Half a turn of a knob must open a spring-loaded split nut, and this upright shaft does the work. Heights count from the lead screw's axis, y from the shaft's own axis to the rear, all in mm.

It turns in a 6 bore in an aluminium block, from z = 16 to 29.5; below that lies an open pocket with its floor at z = −11. The rear half nut has an 8.5 eye at z = −10.85 to −6, with its rear edge at y = 1.2. The front half has a flat face at y = −3.45, from z = −5.7 up. Drive the eye back and the face forward by 1.8 each, against 25 to 30 N; shut, touch neither.

The knob has a 6 bore, 11 deep, starting at z = 29.7, with a set screw at z = 34.2 from the rear. A 2.5 × 10 pin at z = 14.5 ends the half turn against the pocket's walls. A sprung 3 ball at z = 23, from the rear, must click at both ends. Greased; 400 a year.

Two opposed eccentrics open both halves at once and balance each other's push on the shaft. Each has a 1 mm throw. Shut, they stand 0.2 mm clear, so half a turn gives 2 × 1 − 0.2 = 1.8 mm.

The lower one is 4 mm across and works inside the eye. The upper one is 8.5 mm, and that size does two jobs: its front edge lies where the flat face needs it, and its outline covers both the journal above and the crank below, so each is fully rooted. A step at z = −5.7 keeps the upper one 0.3 mm above the rear half's tail.

The journal is turned to 5.97 mm in stainless 303, which cuts easily and needs no coating in the bore. Eccentrics and knob flat are milled, and the cross holes are drilled in a jig so that stop and detent agree with the throw. The detent is one 2.2 mm hole right through: the ball finds a mouth at either end of the half turn.

CAD program (build123d, mm):

```python
"""Cam shaft."""

from build123d import *

FLAT = 0.5
NUT_ROOM_Z = (-11, 13)
TAIL_Z = -6
NUT_GAP = 0.3
CAM_D = 8.5
CRANK_D = 4
CAM_THROW = 1
CAM_BORE = 6
CAM_SHAFT_D, CAM_Z, CAM_TOP, CAM_FLAT_L = CAM_BORE - 0.03, (NUT_ROOM_Z[0] + NUT_GAP, TAIL_Z + NUT_GAP, 0), 40, 9
STOP_PIN = (2.5, 10)
STOP_Z = 14.5
DETENT_Z = 23
DETENT_HOLE = 2.2
DOWEL_PRESS = 0.02
LOW = (Align.CENTER, Align.CENTER, Align.MIN)
TO_RIGHT = Rot(0, 90, 0)
TO_REAR = Rot(-90, 0, 0)


def eccentrics():
    """The lower one pulls the rear half nut back, the upper one pushes the front half forward: each face, and its top."""
    faces = []
    for d, side in ((CRANK_D, -1), (CAM_D, 1)):
        with BuildSketch() as face:
            with Locations((0, side * CAM_THROW)):
                Circle(d / 2)
        faces.append(face.sketch)
    return list(zip(faces, CAM_Z[1:]))


with BuildPart() as cam:
    for low, (face, high) in zip(CAM_Z, eccentrics()):
        extrude(Plane.XY.offset(low) * face, high - low)
    with Locations((0, 0, CAM_Z[2])):
        Cylinder(CAM_SHAFT_D / 2, CAM_TOP - CAM_Z[2], align=LOW)
    chamfer(cam.edges().group_by(Axis.Z)[-1], 0.5)
    with Locations((0, CAM_SHAFT_D / 2 - FLAT, CAM_TOP)):  # for the knob's set screw
        Box(CAM_D, 1, CAM_FLAT_L, align=(Align.CENTER, Align.MIN, Align.MAX), mode=Mode.SUBTRACT)
    with Locations(Pos(0, 0, STOP_Z) * TO_RIGHT):
        Hole((STOP_PIN[0] - DOWEL_PRESS) / 2)
    with Locations(Pos(0, 0, DETENT_Z) * TO_REAR):  # the ball drops into either mouth
        Hole(DETENT_HOLE / 2)

result = cam.part
```
